This shaft is the knee axis of a powered leg that trains patients to walk. It is fast in the thigh, and the shin turns on it. Sixty a year.

Measured outward from the thigh bar's outer face:
- thigh bar, 13 mm thick, from -13 to 0, with a 20 mm locating bore
- drive levers, 6 mm thick, from 9.5 to 15.5 and from 55.5 to 61.5
- between them, two 20 mm bore angular-contact bearings with collars, 40 mm in all, which need clamping endwise
- a sensor ring of 50 mm bore, 4 mm wide, inboard of the first lever

The levers bring up to 110 N m, half each. All of it passes into the thigh bar, and that joint must have no play. Their pins share one nut and must line up. A patient on one foot adds 1,000 N, acting 81.5 mm inboard of the datum.

Bending comes first. Where the first bearing begins, behind a 6 mm collar, 1,000 N acts on 103 mm: 103 N m / 785 mm³ = 131 MPa in a 20 mm shaft, with peak torque on top. That suits 42CrMo4, turned, with the bearing seat ground to 20.01 mm.

A flange, 50 mm across and 9.5 thick, fills the space between thigh bar and first lever and seats the sensor ring. Four M6 screws clamp the stack, and two 6 mm dowels, 36 mm apart, carry the torque: 110 / 0.036 = 3.1 kN, or 108 MPa in shear. Their holes are reamed through all three pieces together. A pilot, 20 mm across and 6 long, centres the thigh bar.

The outer lever must come off for assembly, so it sits on a milled square. This has 0.08 mm of play, which lets the two lever pins find their line. Left dry, it misses the even share: the lever could slip 0.08 / 14 x 65 = 0.37 mm either way at its pin, 65 mm out, since the end screw's grip holds only about 8 kN x 0.15 x 11.5 mm = 14 N m of its 55, and the nut would cant whenever the load turns round. So the square is set in gap-filling retaining compound, kept off the bearings, which cures with both pins in the nut and the end screw tight. Over the 5 mm that the square reaches into the lever, the film takes the other 41 N m at up to 41,000 / (4 x 5 x 7² / 3) = 126 MPa, at the corners. With a stiffness of some 2 GPa, 0.04 mm of it gives 0.0025 mm there, or 0.02 mm at the pin. If the film ever crumbles, the play comes back, but the steel square still drives the lever. Once cured, the lever comes off only with heat, and the bearings beside it are then renewed. The square's shoulder and the shaft's end stand 1 mm back from the lever's faces, so the M6 end screw always clamps the bearings.

The part in CadQuery (millimetres):

```python
"""Knee shaft. . z = 0 lies on the thigh bar; its square takes the outer lever's torque, and its end screw clamps the bearings' inner rings."""

import cadquery as cq

LEVER_T = 6
KNEE_BEARING = (20, 47, 14)
JOURNAL_D = 20.01
BAR_U = 173.5
BAR_T = 13
KNEE_MID = 222
KNEE_W = 40
KNEE_IN = KNEE_MID - KNEE_W / 2
KNEE_FLANGE_D, KNEE_BOLTS, KNEE_SQUARE = 50, [(a, b) for a in (-12.5, 12.5) for b in (-12.5, 12.5)], 14
SQUARE_PLAY = 0.08  # across the flats of the knee shaft's square, so that the two lever pins find their line; retaining compound then fills it
KNEE_NIP = 1  # the square's shoulder and the shaft's end stand back from the outer lever's faces, so that the end screw always clamps the bearings
KNEE_DOWELS = [(-18, 0), (18, 0)]
PITCH = {3: 0.5, 4: 0.7, 5: 0.8, 6: 1, 8: 1.25, 10: 1.5, 12: 1.75}
CLEAR = {3: 3.4, 4: 4.5, 5: 5.5, 6: 6.6, 8: 9, 10: 11, 12: 13}
CORE = {3: 2.5, 4: 3.3, 5: 4.2, 6: 5, 8: 6.8, 10: 8.5, 12: 10.2}
LEAD_IN = 0.5
TIGHT = 0.03


def tapped(face, d, depth):
    """A blind thread, with its core drilled three pitches deeper."""
    return face.cboreHole(CORE[d], d, depth, depth + 3 * PITCH[d])


KNEE_FLANGE_T = KNEE_IN - LEVER_T - BAR_U - BAR_T
KNEE_SHOULDER = KNEE_FLANGE_T + LEVER_T + KNEE_W - KNEE_NIP

r, f, shoulder = KNEE_BEARING[0] / 2, KNEE_FLANGE_T, KNEE_SHOULDER
end = shoulder + LEVER_T
dowel_d = 6 - TIGHT

shaft = (
    cq.Workplane("XZ")
    .polyline([(0, -6), (r - 0.7, -6), (r - 0.02, -5.3), (r - 0.02, 0), (KNEE_FLANGE_D / 2, 0), (KNEE_FLANGE_D / 2, f), (JOURNAL_D / 2, f), (JOURNAL_D / 2, end - 1), (r - 1, end), (0, end)])
    .close()
    .revolve(360, (0, 0, 0), (0, 1, 0))
)
around_square = (
    cq.Workplane("XY", origin=(0, 0, shoulder))
    .rect(30, 30)
    .rect(KNEE_SQUARE - SQUARE_PLAY, KNEE_SQUARE - SQUARE_PLAY)
    .extrude(LEVER_T)
)
shaft = shaft.cut(around_square)
shaft = shaft.faces(">Z").workplane().pushPoints(KNEE_BOLTS).hole(CLEAR[6])
shaft = shaft.faces(">Z").workplane(origin=(0, 0, end)).pushPoints(KNEE_DOWELS).hole(dowel_d)
shaft = (
    shaft.edges("%CIRCLE")
    .filter(lambda e: abs(e.radius() - dowel_d / 2) < 1e-4)
    .chamfer(LEAD_IN)
)
shaft = tapped(shaft.faces(">Z").workplane(origin=(0, 0, end)), 6, 12)

result = shaft
```
